For rinsing, greasy parts lie on a board over the bath while cleaner runs off them and back to the pump. Design the board. Datum: midway between its two supporting ledges, level with their tops; x runs along the ledges.

- The ledges are 273 mm long, and their inner edges are 418 mm apart. The tub's walls behind them are 448 mm apart.
- The tub's corners start to curve in at x = -140.5.
- The liquid stands 8 mm below the datum when rinsing, and 58 mm above it when soaking.
- Carry 200 N of work, even all of it in the middle.
- Let 6 L/min through, but hold back parts thicker than 6 mm.
- It must not slide off the ledges, yet must lift out by hand without tools.
- Mildly alkaline cleaner, grit and dropped parts.
- We build 4,000 washers a year, each with one board.

Two 20 mm lips, folded down at the ends, make a thin sheet into a beam and also keep it in place. They hook over the ends of the ledges with 2 mm of play each, so the board can't slide off but lifts straight out.

With all the work in the middle, 200 N x 418 mm / 4 = 21 N m. The section gives about 365 mm³, so the lips' lower edges see 57 MPa. The sheet is 1.52 mm DC01.

The board is 280 x 442 mm. That leaves 3 mm to each wall, and keeps the lips just clear of the tub's rounded corners.

Sixty 6 mm holes at 36 mm pitch have 1,700 mm² between them. At 6 L/min the cleaner needs only 59 mm/s to pass, and thicker parts stay on top. The lips' lower corners are rounded to 5 mm, as the board is handled bare-handed and set down in a painted tub.

It is laser cut with its holes, bent twice and powder coated.

The part in CadQuery (millimetres):

```python
"""Washboard. Its top face is z = 0, so the ledges' tops, the brief's datum, are at z = -1.52."""

import cadquery as cq

GA16 = 1.52
BOARD_L = 280
BOARD_W = 442
BOARD_LIP = 20
BOARD_HOLE, BOARD_PITCH, BOARD_GRID = 6, 36, (6, 10)


# Folded sheet; the inside radius is one thickness
inside = (
    cq.Workplane("XY", origin=(0, 0, -BOARD_LIP))
    .box(BOARD_L - 2 * GA16, BOARD_W, BOARD_LIP - GA16, centered=(True, True, False))
    .edges("|Y and >Z")
    .fillet(GA16)
)

board = (
    cq.Workplane("XY", origin=(0, 0, -BOARD_LIP))
    .box(BOARD_L, BOARD_W, BOARD_LIP, centered=(True, True, False))
    .edges("|Y and >Z")
    .fillet(2 * GA16)
    .cut(inside)
)

board = board.edges("|X and <Z").fillet(5)

board = (
    board.faces(">Z")
    .workplane(origin=(0, 0, 0))
    .rarray(BOARD_PITCH, BOARD_PITCH, *BOARD_GRID)
    .hole(BOARD_HOLE)
)

result = board
```
